One screw clamps the pump's head, and people turn it by hand with at most 1 N m. It runs in an M8 x 1 thread through a stainless bar that lies 1.5 to 14.5 mm in front of the head's front face. Its inner end centres in a 90 degree conical dimple in the head, 6 mm wide and 3 mm deep, and must find it from 2 mm off centre. Its outer end drives a plastic wing, whose 7 mm socket begins 15.5 mm in front of the head and is 5.5 mm deep. The screw has to press the head home with 375 N. At 275 bar the piston's 2.16 kN and a spring's 0.09 kN then push back on it. Spilled water, methanol, acetonitrile or ethanol can reach it. Quantity: 600 a year.

Hand torque decides the thread. With friction of 0.2, thread and point together act like a lever of about 1.6 mm, so 375 N takes 375 x 1.6 = 0.6 N m. The screw is turned from 303 stainless, which cuts freely and does not rust under spilled solvent.

The tip is 6 mm across, so it passes through the bar's thread. Its 90 degree point ends in a 2 mm flat, which the 6 mm dimple catches from 2 mm aside. Pushed home, the cone bears on 25 mm² seen end-on: 2250 / 25 = 90 MPa.

The thread is 12.5 mm long, and about 12 mm of it lies in the bar when the head is clamped. Behind it a 6.2 mm neck, 2 mm long, gives the threading tool its run-out.

The last 5.5 mm is 7.08 mm across, a press fit in the wing. It is drawn plain, at the outside size of the knurl that carries the torque.

The part in CadQuery (millimetres):

```python
"""Thumbscrew. z runs from the flat of its tip out to the wing; when clamped, the head's front face lies at z = 2."""

import cadquery as cq

THUMB_THREAD, THUMB_L, KNURL_D, KNURL_L = 8, 17.5, 7, 5.5  # M8 x 1
TIP_D, TIP_L, POINT = 6, 3, 2  # a 90 degree point, which finds the like dimple from 2 aside
CHAMFER = 0.6

tip_r = TIP_D / 2
thread_r = THUMB_THREAD / 2
neck_r = (THUMB_THREAD - 1.8) / 2
knurl_r = (KNURL_D + 0.08) / 2
top = THUMB_L + KNURL_L

# Half section, as radius and height
profile = [
    (0, 0),
    (tip_r - POINT, 0),
    (tip_r, POINT),
    (tip_r, TIP_L),
    (thread_r - CHAMFER, TIP_L),
    (thread_r, TIP_L + CHAMFER),
    (thread_r, THUMB_L - 2),
    (neck_r, THUMB_L - 2),
    (neck_r, THUMB_L),
    (knurl_r, THUMB_L),
    (knurl_r, top - CHAMFER),
    (knurl_r - CHAMFER, top),
    (0, top),
]

screw = cq.Workplane("XZ").polyline(profile).close().revolve(360, (0, 0), (0, 1))

result = screw
```
